Power and signal lines climb a robot's column in a sheet steel duct with an open front. Two equal covers, one above the other, close it.
- The duct is 230 wide. Along each side of its opening runs a flat lip, 24 wide, in 2 mm sheet.
- Each cover has 1,141.5 mm of the duct's length.
- One person must be able to take it off to reach the lines.
- It must be earthed through the duct, and keep chips and coolant splashes out.
- No load but a knock or a leaning hand.
- Hands touch its edges.
- 80 a year.

A flat sheet is enough, since the duct's lips give it a seat on both sides. In 2 mm DC01 at 230 × 1,140 it weighs 4.1 kg, which one person holds with one hand while the other drives the screws. The length leaves 1.5 mm for its share of the gaps at joint and ends. At the joint, the sheets alone would leave a slot between the lips, 182 mm wide and 1.5 mm high, that lets chips and coolant in to the lines. So a strip of 2 mm nitrile rubber, 182 × 40, is glued across the back of the lower cover's top end after coating. 20 mm of it stands up, across the gap and 18.5 mm behind the upper cover. The strip is no thicker than the lips and lies between them, so both covers still seat flat, and its soft ends meet the lips. To come off, the lower cover is drawn down 20 mm. Both sheets are cut alike; only the lower one gets a strip.

Six 4.5 mm holes take tapping screws into the lips: three a side at 465 pitch, 15 mm in from the edge and so well within the 24 mm lip. Tapping screws need no nuts inside the duct. The powder coat is masked at their seats, so the screws also earth the cover.

The outline and holes are laser-cut. The sheet is too long to tumble, so both rims are broken by 0.3 mm by hand.

CAD program (build123d, mm):

```python
"""Duct cover."""

from dataclasses import dataclass, replace
from build123d import *

DOWN = (0, 0, -1)
RIGHT = (1, 0, 0)
REAR = (0, 1, 0)
BOTH = (-1, 1)
ON_BASE = (Align.CENTER, Align.CENTER, Align.MIN)
CLEARANCE = {4: 4.5, 5: 5.5, 6: 6.6, 8: 9, 10: 11, 12: 13.5, 16: 17.5, 20: 22}  # ISO 273 medium
EDGE_BREAK = 0.3
SHEET_T = 2
TRAY_Z = 2448
DUCT_W = 230
DUCT_FOOT = 165
DUCT_L = TRAY_Z - DUCT_FOOT
DUCT_COVER_L, DUCT_COVER_PITCH = DUCT_L // 2 - 1, 465


@dataclass(frozen=True)
class Bore:
    """A machined hole. With a pitch it is tapped; with fit it is reamed or bored; sink is a countersink's diameter."""
    at: tuple
    along: tuple
    d: float
    depth: float
    blind: bool = False
    pitch: float = 0
    fit: bool = False
    sink: float = 0

    @property
    def drill_d(self):
        return round(self.d - self.pitch - (0.3 if self.fit else 0) + 0.001, 1)

    @property
    def drill_depth(self):
        return self.depth + 3 * self.pitch + (2 if self.fit else 0)

    @property
    def point(self):
        return 0.3 * self.drill_d if self.drill_d <= 25 else 0


def aim(origin, way):
    """A place whose own z points this way."""
    return Plane(origin, REAR if abs(Vector(way).X) > 0.9 else RIGHT, way).location


def row(count, pitch):
    return [(k - (count - 1) / 2) * pitch for k in range(count)]


def clear(points, along, screw, depth, sunk=False):
    """Clearance holes; a countersink takes an ISO 10642 head."""
    return [Bore(p, along, CLEARANCE[screw], depth, sink=2.24 * screw if sunk else 0) for p in points]


DUCT_COVER_HOLES = clear([(s * (DUCT_W / 2 - 15), y, SHEET_T) for s in BOTH for y in row(3, DUCT_COVER_PITCH)], DOWN, 4, SHEET_T)


def drill(holes):
    """Cuts these holes in the part that is being built. A blind hole ends in its drill's point."""
    kinds = {}
    for h in holes:
        kinds.setdefault(replace(h, at=None, along=None), []).append(aim(h.at, h.along))
    for h, places in kinds.items():
        with Locations(*places):
            Cylinder(h.d / 2, h.depth, align=ON_BASE, mode=Mode.SUBTRACT)
            if h.sink:
                Cone(h.sink / 2, h.d / 2, (h.sink - h.d) / 2, align=ON_BASE, mode=Mode.SUBTRACT)
            if h.blind:
                Cylinder(h.drill_d / 2, h.drill_depth, align=ON_BASE, mode=Mode.SUBTRACT)
            if h.blind and h.point:
                with Locations((0, 0, h.drill_depth)):
                    Cone(h.drill_d / 2, 0, h.point, align=ON_BASE, mode=Mode.SUBTRACT)


def slab(w, h, r, z0, z1, mode=Mode.ADD):
    """A step with rounded corners about z on the part that is being built."""
    with BuildSketch(Plane.XY.offset(z0)) as outline:
        RectangleRounded(w, h, r)
    extrude(outline.sketch, z1 - z0, mode=mode)


# The sheet of both covers. The lower one also gets a rubber strip, glued across the back (z = 0) of its top end (+y)
with BuildPart() as cover:
    slab(DUCT_W, DUCT_COVER_L, SHEET_T, 0, SHEET_T)
    chamfer(cover.edges().filter_by(Plane.XY), EDGE_BREAK)
    drill(DUCT_COVER_HOLES)

result = cover.part
```
